In a robot joint's holding brake, a steel ring is pressed between two oiled washers on a 24 mm shaft and has to slip at 1.5 Nm; the rubbing faces run from 12.1 to 16 mm radius, and their friction may lie anywhere from 0.075 to 0.10. This piece supplies the pressing force, between the upper washer and a nut with 0.5 mm pitch that is turned until the torque is right. It has 1.6 mm of height under the nut and may not stand out past the washers; the force is steady, the place is oily, and 9,000 are needed a year.

Two faces at a mean radius of 14 mm need 1.5 / (2 × 0.10 × 0.014) = 535 N, and 714 N if friction is only 0.075. So much force in so little height calls for a disc spring.

It is stamped from 0.8 mm spring steel, formed to a cone 0.75 mm high, hardened and preset. The radii are 12.1 mm inside, to clear the shaft, and 15.9 mm outside, just within the washers. By the standard disc-spring formula it gives 535 N when pressed 0.34 mm, at a height of 1.21 mm. Three quarters flat it gives about 730 N, so the nut can still reach the right torque with slippery washers.

The spring is stiff: a tenth of a turn of the nut is 0.05 mm, which changes the force by roughly a tenth. The torque therefore has to be measured while the nut is set.

CAD program (CadQuery, mm):

```python
"""Large brake spring. A disc spring, drawn free. Under the nut it gives 535 N (small: 130), which is the slip torque at the oiled washers' friction of 0.10; three quarters
flat it gives 730 N (195), enough for 0.075. Back-driven through the gear, the joint slips at 183 Nm (32): over the loaded arm's weight, and under the gear's
peak of 204 (36). It is a holding brake, through which the motor's peak of 1.8 Nm (0.375) could drive; the joint's drive board therefore cuts off the motor as the brake's pin rises to catch the steel ring."""

import cadquery as cq

shaft_r = 12.5
disc_spring = (0.8, 0.75)
neck_r = shaft_r - 0.5

inner, outer, (thickness, cone) = neck_r + 0.1, neck_r + 3.9, disc_spring
spring = (
    cq.Workplane("XZ")
    .polyline([(inner, cone + thickness), (inner, cone), (outer, 0), (outer, thickness)])
    .close()
    .revolve(360, (0, 0, 0), (0, 1, 0))
)

result = spring
```
